Design the outlet side of a disposable syringe filter; 5,000,000 a year. Datum z = 0 is the underside of its nylon membrane, 22.0 × 0.14 mm, with 19 mm diameter left open and its edge sealed.

- **Inlet half:** a medical PP plug, 24.6 mm across at z = 2.0, drafted 1° down to z = 1.0. Guide ribs below reach 23.83 mm at z = 0.3. Its flat, 22.2–23.1 mm diameter, must rest at z = 0.2. The joint is permanent and tight.
- **PP ring, moulded on later:** fills the space outside 26.8 mm, above z = 2.6, and outside 21.2 mm between z = −1.5 and −2.3, flush with your face.
- **Outlet:** ISO 80369-7 male Luer slip, tip 3.925–3.990 mm, 6% taper, at least 7.5 mm long. It enters a 6 mm vial mouth by 10 mm.

Pressure is 5 bar, proof 10; 5 bar parts the halves with 226 N. Hold at most 150 µL. Expect acetonitrile, alcohols and one 121 °C autoclaving.

Acetonitrile and 121 °C point to medical PP, which also welds to the plug and fuses with the ring. Every feature opens along the axis, so a straight-pull injection mould makes it.

The rim bore is 24.0 mm at its top. The plug overlaps it by 0.3 mm a side for an ultrasonic shear weld, with melt traps above and below. A ridge at z = 0.2 stops the plug. Inside it, a 22.3 mm seat centres the membrane, and a 0.08 mm bead melts into its pores.

Eight ring ribs, 0.36 mm wide on top, support the membrane across gaps of mostly 0.64 mm. Radial channels drain to the bore, where a post on a bridge carries the centre. With grooves 0.35 mm deep and a 2.2 mm bore at the tip, about 115 µL stays behind.

The floor thickens from 2.0 to 2.6 mm towards the middle, where bending peaks. The 5.4 mm shank clears the vial mouth. The cone starts at 3.96 mm and is 8 mm long.

The model, in CadQuery:

```python
"""Outlet half."""

from math import radians, tan
import cadquery as cq

DRAFT, PIN_DRAFT, DETAIL_DRAFT, RIB_DRAFT = 1.0, 0.5, 5.0, 15.0
LEAN, BLEND = 0.1, 0.2  # short steps: their draft as a length, and the radius of their corners
RING_H = 6.0
WINDOW_D = 21.0
RECESS = 1.0
FACE, CROWN = 2.7, 5.0  # height of the inlet face at the window, and its slope up to the middle in degrees; the outlet face rises alike
FLANGE_D, FLANGE_EDGE, LIP_T = 26.8, 0.4, 0.8  # the outlet's flange, and the ring's lip, which lies flush in a rebate behind it
OPEN_D = 19.0  # 2.8 cm2 of working area
SEAT_D = 22.3
BEAD_D, BEAD_W, BEAD_H = 20.4, 0.6, 0.08  # drawn as moulded: the heat seal melts all of it into the pores
STOP_D, STOP_H = 23.1, 0.2  # ridge round the seat: the inlet half lands on it, which sets the pinch and shuts out the flash
WELD_D = 24.0
WELD_GRIP = 0.3
RIM_H, FENCE_H, TRAP_W, TRAP_EDGE = 2.0, 0.6, 0.25, 0.3  # flash traps lie under the weld, and over it inside a fence
CHANNELS, CHANNEL_W = 8, 0.5
OUTLET_RIBS, OUTLET_RIB_W, OUTLET_ROOM = [1.5 + 1.0 * i for i in range(8)], 0.55, 0.35
SUPPORT_D, BRIDGE_W, BRIDGE_H = 0.9, 0.6, 0.8  # membrane support over the outlet bore
LUER_TAPER = 0.06
TIP_D, TIP_EDGE, BORE_D, OUTLET_L = 3.96, 0.4, 2.2, 12.4  # length beyond the ring
CONE_L, SHOULDER_L, SHANK_D, SHANK_FILLET = 8.0, 0.5, 5.4, 1.5  # root of the cone
WINDOW_R = WINDOW_D / 2
FLANGE_R = FLANGE_D / 2
OPEN_R = OPEN_D / 2
STOP_R = STOP_D / 2
WELD_R = WELD_D / 2
PLUG_R = WELD_D / 2 + WELD_GRIP
RING_TOP = FACE + RECESS
RING_FOOT = RING_TOP - RING_H
TIP_Z = RING_FOOT - OUTLET_L
BORE_Z = -OUTLET_ROOM - BRIDGE_H


def rise(run, angle=DRAFT):
    return run * tan(radians(angle))


def on_face(r, side):
    """(r, z) on a disc's outer face; side is 1 for the inlet half, -1 for the outlet half."""
    return r, (FACE if side > 0 else RING_FOOT) + side * rise(WINDOW_R - r, CROWN)


def round_corners(section, radius, *points):
    """Rounds the vertices of a section that lie nearest to the given (r, z)."""
    for r, z in points:
        section.vertices(cq.NearestToPointSelector((r, z, 0))).fillet(radius).reset()


FENCE_Z, REBATE_Z = RIM_H + FENCE_H, RING_FOOT + LIP_T
FENCE = [(PLUG_R + TRAP_W, RIM_H), (PLUG_R + 2 * TRAP_W, FENCE_Z), (FLANGE_R - rise(FENCE_Z), FENCE_Z)]
REBATE = [(FLANGE_R - rise(-REBATE_Z), REBATE_Z), (WINDOW_R + LEAN, REBATE_Z)]
FLANGE = [*FENCE, (FLANGE_R, 0), *REBATE, on_face(WINDOW_R, -1)]


def round_flange(section):
    """Rounds the corners of the fence and the rebate."""
    round_corners(section, FLANGE_EDGE, *REBATE)
    round_corners(section, BLEND, *FENCE)


def arc_ribs(radii, width, root, top):
    """Concentric ribs from the level root to top, parted by the radial channels."""
    lean, gap = rise(abs(top - root), RIB_DRAFT), CHANNEL_W / 2
    ribs = cq.Workplane("XZ")
    for r in radii:
        a, b = r - width / 2, r + width / 2
        ribs = ribs.polyline([(a, root), (b, root), (b - lean, top), (a + lean, top)]).close()
    ribs = ribs.revolve(360, (0, 0, 0), (0, 1, 0))
    channel = (
        cq.Workplane("XZ")
        .polyline([(-gap, root), (gap, root), (gap + lean, top), (-gap - lean, top)])
        .close()
        .extrude(OPEN_R)
    )
    for i in range(CHANNELS):
        ribs = ribs.cut(channel.rotate((0, 0, 0), (0, 0, 1), i * 360 / CHANNELS))
    return ribs


cone_z, shank = TIP_Z + CONE_L, SHANK_D / 2
bore = BORE_D / 2 - rise(BORE_Z - TIP_Z, PIN_DRAFT)
trap = (WELD_R - rise(RIM_H), 0)
outline = [
    (bore + LEAN, -OUTLET_ROOM), (OPEN_R - LEAN, -OUTLET_ROOM), (OPEN_R, 0), (SEAT_D / 2, 0),
    (SEAT_D / 2 + rise(STOP_H, DETAIL_DRAFT), STOP_H), (STOP_R, STOP_H), (STOP_R + LEAN, 0), trap, (WELD_R, RIM_H),
    *FLANGE, on_face(shank, -1), (shank - rise(RING_FOOT - cone_z), cone_z + SHOULDER_L),
    ((TIP_D + LUER_TAPER * CONE_L) / 2, cone_z), (TIP_D / 2, TIP_Z), (BORE_D / 2, TIP_Z), (bore, BORE_Z),
]
section = cq.Sketch().polygon([*outline, outline[0]])
round_corners(section, SHANK_FILLET, on_face(shank, -1))
round_corners(section, TIP_EDGE, (TIP_D / 2, TIP_Z))
round_corners(section, BLEND, (OPEN_R - LEAN, -OUTLET_ROOM), (OPEN_R, 0))
round_corners(section, TRAP_EDGE, trap)
round_flange(section)
half = cq.Workplane("XZ").placeSketch(section).revolve(360, (0, 0, 0), (0, 1, 0))

bead = (
    cq.Workplane("XZ")
    .moveTo((BEAD_D - BEAD_W) / 2, 0)
    .threePointArc((BEAD_D / 2, BEAD_H), ((BEAD_D + BEAD_W) / 2, 0))
    .close()
    .revolve(360, (0, 0, 0), (0, 1, 0))
)
half = half.union(bead).union(arc_ribs(OUTLET_RIBS, OUTLET_RIB_W, -OUTLET_ROOM, 0))

# The bridge and its post leave two arc slots into the bore.
bridge = (
    cq.Workplane("XY", origin=(0, 0, BORE_Z))
    .rect(BORE_D + BRIDGE_W, BRIDGE_W)
    .extrude(BRIDGE_H, taper=DETAIL_DRAFT)
    .rotate((0, 0, 0), (0, 0, 1), 180 / CHANNELS)
)
post = (
    cq.Workplane("XY", origin=(0, 0, BORE_Z))
    .circle(SUPPORT_D / 2)
    .extrude(-BORE_Z, taper=DETAIL_DRAFT)
)

result = half.union(bridge).union(post)
```
